- Holds the end of a robot's tool hose beside the gripper, and turns with it.
- Tool flange: a plain disc, 160 mm diameter and 16 mm thick. Its front face must stay free for the tool. A fixed reducer case, 160 mm across, starts 4 mm behind the disc and widens to 204 mm at 14 mm behind it.
- Hose: ends in a split plastic sleeve, 70 mm diameter, with a 90 mm collar on the tool's side. The sleeve must be squeezed shut to grip the hose.
- The hose's axis runs parallel to the flange's, 250 mm from it.
- A spring pulls the hose back, away from the tool, with up to 360 N.
- The fitter sets the holder at any angle round the flange.
- Coolant mist and iron dust.
- Quantity: 2,000 a year.

Everything asked lies in one plane, so a flat plate does it: 15 mm 6061-T6, laser cut, drilled and tapped. No bend or weld is needed.

The plate has two slit rings joined by an arm 48 mm wide. The large ring is 160 mm inside and grips the disc's rim, so it can be set at any angle. At 15 mm it is 1 mm thinner than the disc and leaves the tool face free. The small ring is 70 mm inside and closes the sleeve. The spring draws the sleeve's collar against it.

Each ring has a 3 mm slit between lugs on the side away from the arm, so the arm doesn't hinder closing. One M8 screw crosses each slit, through a clearance hole into a thread in the other lug.

At the arm's root, 152 mm from the hose, 360 N bends the plate with 55 Nm. On 48 × 15²/6 = 1,800 mm³ that is 30 MPa.

The model, in CadQuery:

```python
"""Hose holder."""

import cadquery as cq

HOLDER_T, HOLDER_RISE, HOLDER_RINGS, SLIT = 15, 250, ((160, 196), (70, 100)), 3
HOLDER_LUGS = [(-HOLDER_RINGS[0][1] / 2 - 12, -1), (HOLDER_RISE + HOLDER_RINGS[1][1] / 2 + 12, 1)]
HOLDER_LUG_HALF, HOLDER_ARM_HALF = 18, 24
SCREW_CLEAR, CLAMP_THREAD = 9, 8

# Arm
holder = cq.Workplane("XY").rect(2 * HOLDER_ARM_HALF, HOLDER_RISE).extrude(HOLDER_T).translate((0, HOLDER_RISE / 2, 0))

# Rings, each with a split lug
for middle, (inside, outside), (lug, way) in zip((0, HOLDER_RISE), HOLDER_RINGS, HOLDER_LUGS):
    ring = cq.Workplane("XY", origin=(0, middle, 0))
    clamp = cq.Workplane("XY", origin=(0, lug - way * 10, 0))
    holder = (
        holder
        .union(clamp.rect(2 * HOLDER_LUG_HALF, 44).extrude(HOLDER_T))
        .union(ring.circle(outside / 2).extrude(HOLDER_T))
        .cut(ring.circle(inside / 2).extrude(HOLDER_T))
        .cut(clamp.rect(SLIT, 60).extrude(HOLDER_T))
    )

# Screw holes on one side of the slits, clamp threads on the other
lugs = cq.Workplane("YZ", origin=(0, 0, HOLDER_T / 2)).pushPoints([(y, 0) for y, _ in HOLDER_LUGS])
screw_holes = lugs.circle(SCREW_CLEAR / 2).extrude(HOLDER_LUG_HALF)
clamp_threads = lugs.circle(CLAMP_THREAD / 2).extrude(-HOLDER_LUG_HALF)

result = holder.cut(screw_holes).cut(clamp_threads)
```
